A linear module with an overhanging arm must stand firmly on a frame of slotted beams. Datum: the module's motor end (x = 0), its centreline (y = 0) and its underside. Two beams, 30 mm wide and level, run along x at y = 75 and -48 mm, with M6 nuts that slide in their slots; another beam crosses at x = 540 to 570. The module is 126 mm wide and reaches from x = 0 to 699. M5 x 16 screws come down through its 4 mm floor at x = 240, 340 and 540, y = ±25. Two 5 x 12 mm dowels find it at x = 300 and 555, y = -12. M3 screws flush in its underside at y = 0, x = 187.5, 200.5, 251.5 and 264.5, must be reachable from below. The arm's weight and a stall can tilt the module with up to 260 N m about x, and a stall can twist it with 227 N m about the vertical. 50 a year, indoors.

Beams in slotted profile are neither flat nor accurately placed enough to locate a precision axis, so the plate supplies one faced surface with dowels and threads cut from one zero. It is milled from 6061-T6, 500 x 147 x 15 mm, and rests on both beams and the cross beam behind.

Six M6 screws hold it down. The row at y = -48 lies under the module, so the heads are sunk 10 mm deep, with 5 mm of metal beneath. The tilt of 260 N m over the 123 mm between rows is about 2.1 kN a row. The M5 screws find 12 mm of thread. The dowels are pressed 8 mm deep and stand out 4 mm, the thickness of the module's floor; 255 mm apart, they would see about 0.9 kN each from the twist. Four 9 mm holes give a key access to the M3 screws.

The model, in build123d:

```python
"""Base plate. Lies under the X module, in its coordinates."""

import math
from itertools import product as combinations
from types import SimpleNamespace
from build123d import *

UP = (0, 0, 1)
DOWN = (0, 0, -1)
RIGHT = (1, 0, 0)
BACK = (0, 1, 0)
FRONT = (0, -1, 0)
HANGING = (Align.CENTER, Align.CENTER, Align.MAX)
PITCH = {2.5: 0.45, 3: 0.5, 4: 0.7, 5: 0.8, 6: 1, 8: 1.25, 12: 1.75}
TAP_DRILL = {3: 2.5, 4: 3.3, 5: 4.2, 6: 5, 8: 6.8, 12: 10.2}
CLEARANCE = {3: 3.4, 4: 4.5, 5: 5.5, 6: 6.6, 8: 9}
COUNTERBORE = {3: 6, 4: 7.5, 5: 9.5, 6: 11, 8: 14}
SHEET = 2
BEAM = 30
FRAME_L, FRAME_W = 880, 640
FRAME_H = 1450
END_X = (FRAME_L - BEAM) / 2
SUPPORT_X = -302
GUSSET_FLANGE = 5
BASE_X, BASE_Y, BASE_T, BASE_SCREWS_Y = (-END_X - 9, SUPPORT_X + BEAM / 2), (-180, FRAME_W / 2), 15, (-150, 90, 260)
AXIS_H = 35
LONG_BUMPER = SimpleNamespace(name="Long bumper", d=12, long=20, peg=6, sunk=0, room=10, grams=3)
SHORT_BUMPER = SimpleNamespace(name="Short bumper", d=8, long=10, peg=4, sunk=5, pocket=10.5, room=5, grams=0.7)
SWITCH_H = 28.5
SWITCH_HOLES = 13
HOME_OFFSET = 50
SWITCH_REACH, LIMIT_MARGIN = 4, 2  # a switch answers this far from its middle; the limits trip this far beyond the stroke
LARGE = SimpleNamespace(
    name="Large", width=126, height=68, side=55, wall=3.5, floor=4, seat=7, channel=61, cover=96, cover_lip=10, cover_edge=61, groove=26,
    ports=((58.5, 4.5), (60, 51)), mount_y=25, cover_screw_y=16, tail=14, tail_dowels=(50.5, 4), grease_z=31,
    overtravel=10, bumper=LONG_BUMPER, drive_bumpers=(12.5, 51.5), tail_bumpers=(30, 51.5),
    # size 15 profile rail and its guide block
    rails=(-38, 38), seat_play=0.5, rail_h=15, rail_waist=11, rail_pitch=60, rail_m=4, rail_sink=5.3, rail_screw=16,
    guide=(61.4, 34, 28), guide_steel=39.4, guide_gap=4.3, guide_holes=26, guide_thread=5, guide_screw=16, guide_grip=11.5,
    # carriage, and its pads that rise beside the cover
    nut_face=39, nose=55, belly=11, deck=60, pad_l=110, pad_y=56.5, pad_w=13, pad_top=78, pad_pitch=62, pad_m=6, dowel=5, magnets=(10, 18),
    # ball screw; nut to DIN 69051-5, with six M5; bearings (bore, outside, width)
    screw=15, collar=(17, 8), drive_end=10, nut=(28, 57), nut_flange=(48, 40, 10), nut_circle=38, nut_turn=90,
    nut_angles=(0, 45, 135, 180, 225, 315), nut_m=5, nut_screw=20, nut_grip=10, nipple_angle=247.5,
    bearing=(12, 28, 8), tail_bearing=(10, 26, 8), circlip=(9.6, 1), lock_nut=17, ring=(32, 22, 26.4),
    # servo flange 60: pilot 50, four M5 on a 70 circle, shaft 14 x 30
    motor=60, motor_flange=6.5, pilot=50, motor_circle=70, motor_m=5, motor_screw=16, motor_angles=(45, 135, 225, 315), shaft=(14, 30),
    block=76, block_wall=4, block_bore=34, block_screws=(24, 60), block_cover_x=7.5, window=28, coupling=(30, 30), clamp_m=3, clamp_y=10.5)
SMALL = SimpleNamespace(
    name="Small", width=60, height=58, side=44, wall=3.5, floor=6, seat=5, channel=36, cover=45, cover_lip=2, cover_edge=50, groove=38,
    ports=((25.5, 4.5), (25.5, 39.5)), mount_y=22, cover_screw_y=7, tail=9, tail_dowels=(22, 10), grease_z=17,
    overtravel=5, bumper=SHORT_BUMPER, drive_bumpers=(13.5, 49.5), tail_bumpers=(15, AXIS_H),
    # miniature size 15 rail and its long guide block
    rails=(0,), seat_play=0.1, rail_h=10, rail_waist=12.6, rail_pitch=40, rail_m=3, rail_sink=4.5, rail_screw=10,
    guide=(58.8, 32, 16), guide_steel=43.4, guide_gap=4, guide_holes=25, guide_thread=4, guide_screw=6, guide_grip=2.5,
    nut_face=24, nose=32, belly=21, deck=55, pad_l=60, pad_y=28.5, pad_w=10, pad_top=63, pad_pitch=40, pad_m=5, dowel=4, magnets=(0,),
    screw=12, collar=(12, 3), drive_end=6, nut=(24, 40), nut_flange=(40, 26, 8), nut_circle=32, nut_turn=0,
    nut_angles=(30, 150, 210, 330), nut_m=4, nut_screw=10, nut_grip=3.8, nipple_angle=180,
    bearing=(8, 22, 7), tail_bearing=(8, 16, 5), circlip=(7.6, 0.8), lock_nut=13, ring=(28, 16.5, 21.6),
    # servo flange 40: pilot 30, two M4 on a 46 circle, shaft 8 x 25
    motor=40, motor_flange=5, pilot=30, motor_circle=46, motor_m=4, motor_screw=12, motor_angles=(45, 225), shaft=(8, 25),
    block=62, block_wall=3, block_bore=30, block_screws=(20, 42), block_cover_x=53.5, window=22, coupling=(20, 20), clamp_m=2.5, clamp_y=6.7)
STATOR_L = 50
BRAKE_L = 27
ENCODER_L = 18
DOWEL_L, DOWEL_GRIP, DOWEL_LEAD_IN = 12, 0.02, 0.3


def axis_sizes(name, size, stroke, drawn, flange, brake, guides, back, **more):
    """One axis: its lengths follow from the stroke, from the carriage and from where the motor's flange lies."""
    end_room = size.overtravel + size.bumper.long - size.bumper.sunk
    home = flange + size.block + end_room + back
    end = home + stroke + size.nose + end_room
    rail_l = 5 * math.ceil((stroke + 2 * (size.overtravel + size.bumper.room) + guides[-1] - guides[0] + size.guide[0]) / 5)
    count = int((rail_l - 12) // size.rail_pitch) + 1
    shoulder = flange + size.block - size.block_wall
    return SimpleNamespace(
        name=name, size=size, stroke=stroke, drawn=drawn, flange=flange, brake=brake, guides=guides, back=back, **more, motor_l=STATOR_L + BRAKE_L * brake + ENCODER_L,
        joint=name.lower(), moves=f"{name} slide", rotor=f"{name} rotor", home=home, at=home + drawn, end=end, shoulder=shoulder, thread=end + 0.5 - shoulder,
        rail_l=rail_l, rail_x=home + (stroke + guides[0] + guides[-1]) / 2, rail_holes=[(k - (count - 1) / 2) * size.rail_pitch for k in range(count)],
        switches=[home + size.magnets[0] - LIMIT_MARGIN - SWITCH_REACH, *(home + size.magnets[-1] + x for x in (HOME_OFFSET, stroke + LIMIT_MARGIN + SWITCH_REACH))])


X = axis_sizes("X", LARGE, stroke=410, lead=20, drawn=243, flange=76, brake=False, carriage="Large carriage", guides=(-31, 31), back=8, grease_x=590,
               mounts=(240, 340, 540), dowels=((300, -12), (555, -12)), watts=200, torque=0.64, peak=1.9, grams=1000, on="frame")
Y = axis_sizes("Y", SMALL, stroke=310, lead=10, drawn=232, flange=73, brake=False, carriage="Long carriage", guides=(-60, 0), back=77, grease_x=487,
               mounts=(55, 190, 360, 530), dowels=((150, 13), (500, 13)), watts=100, torque=0.32, peak=0.95, grams=500, on=X.moves)
Z = axis_sizes("Z", SMALL, stroke=210, lead=10, drawn=108, flange=100, brake=True, carriage="Small carriage", guides=(0,), back=17, grease_x=350,
               mounts=(158, 248), dowels=((156, 13), (250, 13)), watts=100, torque=0.32, peak=0.95, grams=500, on=Y.moves)
X_ORIGIN, ARM_FOOT_T, ARM_START = (-350, -250, FRAME_H + BASE_T), 15, -459
ARM_Y, ARM_Z = X_ORIGIN[1] + X.at, X_ORIGIN[2] + LARGE.pad_top + ARM_FOOT_T + SMALL.width / 2
BRACKET_T = 20
X.plane = Plane(X_ORIGIN, BACK, UP)
Y.plane = Plane((ARM_START, ARM_Y, ARM_Z), RIGHT, FRONT)
Z.plane = Plane((ARM_START + Y.at, ARM_Y - SMALL.pad_top - BRACKET_T, ARM_Z + sum(Z.mounts) / 2), DOWN, FRONT)
X.board, Y.board, Z.board = Plane((36, 42.5, LARGE.seat), RIGHT, UP), Plane((50, SMALL.width / 2 + SHEET, 7), RIGHT, BACK), Plane((31, 0, 0), FRONT, DOWN)


def both(half):
    return (-half, half)


def spots(*coordinates):
    """Every point that the given x, y and z values make."""
    return list(combinations(*(c if isinstance(c, (tuple, list)) else (c,) for c in coordinates)))


def block(x, y, z, mode=Mode.ADD):
    """A box between two values on each axis."""
    with Locations(tuple(sum(span) / 2 for span in (x, y, z))):
        Box(*(abs(b - a) for a, b in (x, y, z)), mode=mode)


def hole(points, way, d, depth, end="through", tap=None, fit=None, deep=None, mouth=None):
    """Holes in a face that looks toward way. They end "through", in the drill's "point" or "flat", and are tapped or sized H7 as far as deep."""
    with Locations(*(Plane(point, z_dir=way) for point in points)):
        Cylinder(d / 2, depth, align=HANGING, mode=Mode.SUBTRACT)
        if tap or fit:
            Cylinder((tap or fit) / 2, deep or depth, align=HANGING, mode=Mode.SUBTRACT)
        if mouth:
            Cone(d / 2, mouth / 2, (mouth - d) / 2, align=HANGING, mode=Mode.SUBTRACT)
        if end == "point":
            with Locations((0, 0, -depth)):
                Cone(0, d / 2, 0.3 * d, align=HANGING, mode=Mode.SUBTRACT)


def tapped(points, way, m, deep, through=False):
    hole(points, way, TAP_DRILL[m], deep if through else deep + 3 * PITCH[m], "through" if through else "point", tap=m, deep=deep)


def reamed(points, way, d, deep, through=False, tight=False, spare=1):
    hole(points, way, d - 0.2, deep if through else deep + spare, "through" if through else "point", fit=d - DOWEL_GRIP * tight, deep=deep, mouth=d + 2 * DOWEL_LEAD_IN)


def counterbored(points, way, m, thick, under_head):
    hole(points, way, COUNTERBORE[m], thick - under_head, "flat")
    hole([tuple(Vector(point) - Vector(way) * (thick - under_head)) for point in points], way, CLEARANCE[m], under_head)


def switch_seats(axis):
    """The places on the body's outside behind the switches, the way they look, and the wall there."""
    if axis is X:
        return spots(axis.switches, 0, 0), DOWN, LARGE.floor
    return spots(axis.switches, -SMALL.width / 2, SWITCH_H), FRONT, SMALL.wall


def switch_screws(axis):
    return [(x + along, y, z) for x, y, z in switch_seats(axis)[0] for along in both(SWITCH_HOLES / 2)]


with BuildPart() as plate:
    block([y - X_ORIGIN[1] for y in BASE_Y], [X_ORIGIN[0] - x for x in BASE_X], (-BASE_T, 0))
    fillet(plate.edges().filter_by(Axis.Z), 3)
    counterbored(spots([y - X_ORIGIN[1] for y in BASE_SCREWS_Y], [X_ORIGIN[0] - x for x in (-END_X, SUPPORT_X)], 0), UP, 6, BASE_T, GUSSET_FLANGE)
    tapped(spots(X.mounts, both(LARGE.mount_y), 0), UP, 5, BASE_T, through=True)
    reamed([(*at, 0) for at in X.dowels], UP, LARGE.dowel, DOWEL_L - LARGE.floor, tight=True)
    hole([point for point in switch_screws(X) if point[0] < BASE_Y[1] - X_ORIGIN[1]], UP, CLEARANCE[8], BASE_T)  # the switches' screws come out here

result = plate.part
```
